One finger must plug and unplug a drive tray with this handle; 60 N over 4 mm, at most 20 N applied 48 mm below the hinge.

Datum: the hinge pin's axis, x back, y up, z along the pin from the handle's mid-width.

- Pin 1.97; free between z -2.8 and 4.9. A coil spring, 4.2 across, sits on it from z -1.1 to 3.1 and pushes the handle open.
- Fixed lip, tray home: faces x -2.4 and -1.4, lower edge y 6.4, z -4.4 to 6.6. Housing wall at y 8.5.
- Bracket's outer face x -7.3; nothing past it when shut.
- Open by 55 degrees, nothing above y 7.36.
- Catch: plate x -6 to -4.55, upper edge y -52.6, springs 2 mm down.
- Front block, which carries the pin: wall at x 0 from y -55.5 to -32.5; stop for the open handle's ears, sloping from x 3.2, y -0.8 to x 6.2, y 0.9.
- Light guide: 1.6 x 1.05 nose facing forwards at y -48.9, z 2.2. Its leg, 2.4 wide and 2.2 deep, lies against the handle's back from z 3 to -4.7.

Some air should pass through. 5,000 swaps, 20,000 pieces a year.

The handle is a 1.5 plate, 9.6 wide, with two ears on the pin. At 20 N the section through three air slots carries 800 Nmm on about 10 mm³, so 80 MPa. That is too much for acetal and easy for die-cast zinc. Two ribs along the back provide most of that section.

Each ear ends in a round nose 7.4 above the pin, which hooks behind the lip: 60 × 7.4 / 48 = 9.3 N before friction. It has 0.3 play with the tray home. The plate's upper end is the heel, which pushes on the lip's front when the handle opens and moves the tray out to 4.65 from home. Its bevel lies level at 55 degrees, at y 7.32.

The toe reaches 1.5 behind the catch, and a 35 degree ramp pushes that aside on closing. Three rows of staggered slots pass air; the end ones are blind, except the one that takes the light guide. Slides in the die form the fork, and the bores are reamed in line.

CAD program (CadQuery, mm):

```python
"""Lever."""

import math
import cadquery as cq

DRAFT = 1
STRIKE_T = 1
STRIKE_X0 = 4.9
FACE_X = 1.3
FACE_W = 9.6
FACE_T = 1.5
PIVOT_X = 7.3
PIVOT_Y = 29.5
BORE_D = 2
FRONT = FACE_X - PIVOT_X
BACK = FRONT + FACE_T
LEVER_L, SHOULDER, HEEL, HEEL_W, HEEL_R, SWING = 52.4, 2.7, 5.9, 7.5, 1.2, 55
HEEL_TIP = 0.3  # the open heel's bevel lies level, inside the I/O window of PCIe CEM (10.16 under the screw tab)
GRILLE_Y, GRILLE_PITCH, GRILLE_GAP, GRILLE_L, GRILLE_W, GRILLE_N, GRILLE_BLIND = -26.4, 6, 2.2, 4.8, 1.25, 7, 0.5
GRILLE_SHORT = GRILLE_L - GRILLE_PITCH / 2
GRILLE_END = (GRILLE_N + 0.5) * GRILLE_PITCH / 2
EAR_ZS, EAR_W, EAR_R, EAR_FOOT, FORK_Y = (-2, 4), 1.5, 2.3, 5.9, 4.5
HOOK_R, HOOK_Y, HOOK_THROAT = 0.8, 7.4, (-0.6, 6)  # a round nose, which bears on the flat of the lip
HOOK_PLAY = 0.3  # behind the lip, with the tray on its stop
HOOK_X = STRIKE_X0 + STRIKE_T + HOOK_PLAY + HOOK_R - PIVOT_X
HOOK_TIP, HOOK_ROOT = (3, 7.4), (EAR_R, 0)  # the hook's back: the open stop, and it halts a shut tray short of the plug
TOE_L, TOE_W, TOE_ROOT, TOE_RAMP, EDGE_RIB = 1.7, 5, 1.6, 35, (1.3, 3)
OVERTRAVEL = 0.5  # of the toe past the latched place, until it meets the front block
LIGHT_Y = PIVOT_Y + GRILLE_Y - GRILLE_END
PIPE_W = 2.4
SLIP = 0.1


def turned(point, angle):
    x, y = point
    c, s = math.cos(math.radians(angle)), math.sin(math.radians(angle))
    return x * c - y * s, x * s + y * c


def on_nose(angle):
    x, y = turned((HOOK_R, 0), angle)
    return HOOK_X + x, HOOK_Y + y


def drafted(plane, x0, x1, y0, y1, height, angle=DRAFT):
    """A block raised from plane, by the sides of its foot, its sides leaning inward."""
    return (
        cq.Workplane(plane)
        .center((x0 + x1) / 2, (y0 + y1) / 2)
        .rect(abs(x1 - x0), abs(y1 - y0))
        .extrude(height, taper=angle)
    )


def grille():
    """Middle (Y, Z) and length of the lever's open slots, and of the blind ones at both ends."""
    row = lambda n, z: [(GRILLE_Y + (k - (n - 1) / 2) * GRILLE_PITCH, z, GRILLE_L) for k in range(n)]
    first, *middle, last = row(GRILLE_N + 1, 0)
    ends = [(GRILLE_Y + s * GRILLE_END, z, GRILLE_SHORT) for s in (1, -1) for z in (-GRILLE_GAP, GRILLE_GAP)]
    return row(GRILLE_N, GRILLE_GAP) + row(GRILLE_N, -GRILLE_GAP) + middle + ends[3:], [first, last] + ends[:3]


parting = cq.Plane(origin=(BACK, 0, 0), xDir=(0, 1, 0), normal=(1, 0, 0))
forward = cq.Plane(origin=(BACK, 0, 0), xDir=(0, 1, 0), normal=(-1, 0, 0))

ear_profile = (
    cq.Workplane("XY")
    .moveTo(*on_nose(75))
    .threePointArc(on_nose(180), on_nose(215))
    .lineTo(*HOOK_THROAT)
    .lineTo(HOOK_THROAT[0] - 0.4, FORK_Y)
    .lineTo(BACK, FORK_Y)
    .lineTo(BACK, -EAR_FOOT)
    .lineTo(*turned((0, SLIP - EAR_R), 25))
    .lineTo(*HOOK_ROOT)
    .lineTo(*HOOK_TIP)
    .close()
    .extrude(FACE_W, both=True)
    .union(cq.Workplane("XY").circle(EAR_R - SLIP).extrude(FACE_W, both=True))
)
ears = (
    cq.Workplane(parting)
    .pushPoints([(0, z) for z in EAR_ZS])
    .rect(18, EAR_W)
    .extrude(HOOK_TIP[0] - BACK + 1, taper=DRAFT)
    .intersect(ear_profile)
)

lever = drafted(forward, -LEVER_L, SHOULDER, -FACE_W / 2, FACE_W / 2, FACE_T).union(
    drafted(forward, 0, HEEL, -HEEL_W / 2, HEEL_W / 2, FACE_T)
)

# the heel's bevel
bevel = FACE_T - HEEL_TIP
lever = lever.cut(
    cq.Workplane("XY")
    .polyline([
        (FRONT, HEEL - bevel * math.tan(math.radians(SWING))),
        (FRONT + bevel, HEEL),
        (FRONT, HEEL),
    ])
    .close()
    .extrude(HEEL_W, both=True)
)
lever = lever.faces("<X").edges(">Y").fillet(HEEL_R)
lever = lever.faces("<X").edges("|Y").filter(lambda e: e.Length() > LEVER_L).fillet(0.6)

# two ribs along the back; the one at negative z ends short of the light guide's leg
for s, end in ((1, EDGE_RIB[0] - LEVER_L), (-1, LIGHT_Y - PIVOT_Y + PIPE_W / 2 + 1)):
    lever = lever.union(
        drafted(parting, end, -EAR_R - 0.5, s * FACE_W / 2, s * (FACE_W / 2 - EDGE_RIB[0]), EDGE_RIB[1], 2 * DRAFT)
    )
lever = lever.edges(
    cq.selectors.BoxSelector(
        (BACK - SLIP, SLIP - LEVER_L, SLIP - FACE_W / 2),
        (BACK + SLIP, 0, FACE_W / 2 - SLIP),
    )
).fillet(0.4)
lever = lever.union(ears)

# the toe, whose ramp pushes the catch aside
nose, land = -LEVER_L - TOE_L, BACK + 0.5
toe = (
    cq.Workplane("XY")
    .polyline([
        (BACK, nose),
        (land, nose),
        (-OVERTRAVEL, nose + (-OVERTRAVEL - land) * math.tan(math.radians(TOE_RAMP))),
        (-OVERTRAVEL, TOE_ROOT - LEVER_L - SLIP),
        (BACK, TOE_ROOT - LEVER_L),
    ])
    .close()
    .extrude(TOE_W, both=True)
    .intersect(drafted(parting, nose - 1, 1 + TOE_ROOT - LEVER_L, -TOE_W / 2, TOE_W / 2, -BACK))
)
lever = lever.union(toe)

for slots, depth in zip(grille(), (FACE_T, GRILLE_BLIND)):
    for y, z, length in slots:
        slot = cq.Sketch().rect(length, GRILLE_W).vertices().fillet(0.25)
        lever = lever.cut(
            cq.Workplane("YZ", origin=(FRONT, y, z)).placeSketch(slot).extrude(depth, taper=2 * DRAFT)
        )

lever = lever.cut(cq.Workplane("XY").circle(BORE_D / 2).extrude(FACE_W, both=True))

result = lever
```
